Fourteen magnets stand in a circle inside a small outrunner motor and need a ring behind them that carries their field from pole to pole. The ring also carries the motor's torque, 0.15 N m, up to the rotor's cap.

On the motor's axis, from its mounting face: the magnets reach from z = 7 to 19, and their backs lie on a 24.96 mm circle. The inner face of each is about 4.1 mm wide and faces a field of roughly 1 T. The cap has a 24.96 mm spigot with a shoulder at z = 20.5. A closing ring below has the same spigot diameter and its shoulder at z = 5.6. All joints are bonded. The rotor reaches 10,200 rpm in open air, and every gram turns with it. 60,000 are needed a year.

The ring must conduct the field, which rules out aluminium and calls for plain steel. I use S235, turned from tube with bore and outside in one chucking so that it runs true, then nickel plated against rust.

Half of each pole's flux passes through the wall to the next pole. With 1 T over half of 4.1 mm, a 1.3 mm wall carries about 1.6 T, still under saturation. A thicker wall would only add spinning mass. That makes the outside 27.6 mm.

The bore is 25 mm, which leaves 0.04 mm on the diameter for adhesive at magnets, cap and closing ring. The length is 14.9 mm, from shoulder to shoulder, so about 1.5 mm at each end is free for the spigots. The bore has 0.3 mm chamfers at both ends, which lead the parts in.

The part in build123d (millimetres):

```python
"""Flux ring."""

from build123d import *

STATOR_D = 22
AIR_GAP = 0.3
MAGNET_T = 1.2
BELL_D, BELL_Z, BELL_TOP = 27.6, 5.6, 20.5
BELL_BORE = STATOR_D + 2 * (AIR_GAP + MAGNET_T)
LEAD_IN = 0.3


def turned(profile):
    """A body of revolution about z, from the corners (radius, z) of its half section."""
    with BuildPart() as body:
        with BuildSketch(Plane.XZ):
            Polygon(*profile, align=None)
        revolve(axis=Axis.Z)
    return body.part


r, bore, c = BELL_D / 2, BELL_BORE / 2, LEAD_IN

result = turned([(bore + c, BELL_Z), (r, BELL_Z), (r, BELL_TOP), (bore + c, BELL_TOP), (bore, BELL_TOP - c), (bore, BELL_Z + c)])
```
